- One of four rods that guide a table through 100 mm of lift. Each hangs from the table's plate and slides in a fixed ball bush; 480 a year.
- Datum: the rod's upper end, in a seat 12 mm across and 2 deep. Above the seat the plate has a countersunk M5 hole.
- The bush has a 12 mm bore and is 46 long. With the table down it spans 6 to 52 mm below the datum.
- The rod must also end the way up, by a stop that meets the bush's lower end at exactly 100 mm of lift.
- With the table down, a deck lies 161 mm below the datum.
- Load: 1.8 N m of bending per rod. Oil drips are possible.

Balls run on this rod, so it is hardened shaft steel, 12 mm, turned only at its ends and at one groove.

At full lift the bush's lower end is 152 mm below the datum. A groove of 8 mm diameter starts there, 1.05 wide, for a standard 1 mm clip that meets the bush. Five millimetres of rod remain below the groove. The length is 158 mm, which stops 3 short of the deck.

Bending is 1.8 N m on a 12 mm section with a 5 mm hole: about 11 MPa. Stiffness matters more. Over the 104 mm between bush and plate the rod tilts by under 0.001 rad. The groove always stays below the bush, where there is no bending.

An M5 thread in the upper end, in a hole 18 deep, takes the plate's screw. Both ends are chamfered by 0.5 mm, so the rod enters seat and bush without damage.

The part in build123d (millimetres):

```python
"""Lift rod, drawn upside down: z = 0 is its upper end, and z runs down the rod."""

from build123d import *

LIFT_RANGE = 100
CORE_TOP = 257
LIFT_ROD_D, LIFT_ROD_Z, LIFT_ROD_SEAT, ROD_THREAD = 12, 111, 2, 18
BUSH_FLANGE = 6
LIFT_BUSH = (21, 46, 32, 32)
LIFT_CLIP = (8, 16, 1)
LIFT_CLIP_Z = CORE_TOP + BUSH_FLANGE - LIFT_BUSH[1] - LIFT_RANGE - LIFT_CLIP[2]
LIFT_PLATE_Z = 267
LEAD_IN = 0.5
ON_BASE = (Align.CENTER, Align.CENTER, Align.MIN)
HANGING = (Align.CENTER, Align.CENTER, Align.MAX)
DOWN = (0, 0, -1)


def facing(way, point, x_dir=None):
    return Plane(origin=point, x_dir=x_dir, z_dir=way).location


def on_bottom(z, points):
    return [facing(DOWN, (x, y, z)) for x, y in points]


def holes(places, d, depth):
    """Holes into the faces that the places stand on; a tapped hole has its thread's diameter."""
    with Locations(*places):
        Cylinder(d / 2, depth, align=HANGING, mode=Mode.SUBTRACT)


def outline(*points):
    with BuildSketch() as shape:
        with BuildLine():
            Polyline(*points, close=True)
        make_face()
    return shape.sketch


def groove(d, z, width, outside=30):
    revolve(Plane.XZ * outline((d / 2, z), (outside, z), (outside, z + width), (d / 2, z + width)), Axis.Z, mode=Mode.SUBTRACT)


def rod(d, start, end, mode=Mode.ADD):
    with Locations((0, 0, min(start, end))):
        Cylinder(d / 2, abs(end - start), align=ON_BASE, mode=mode)


LIFT_ROD_L = LIFT_PLATE_Z + LIFT_ROD_SEAT - LIFT_ROD_Z
LIFT_GROOVE = LIFT_PLATE_Z + LIFT_ROD_SEAT - LIFT_CLIP_Z - LIFT_CLIP[2] - 0.05
d = LIFT_ROD_D
length = LIFT_ROD_L
clip = LIFT_CLIP
clip_at = LIFT_GROOVE
thread = 5

with BuildPart() as guide:
    rod(d, 0, length)
    chamfer(guide.edges().filter_by(GeomType.CIRCLE), LEAD_IN)
    groove(clip[0], clip_at, clip[2] + 0.05)
    holes(on_bottom(0, [(0, 0)]), thread, ROD_THREAD)

result = guide.part
```
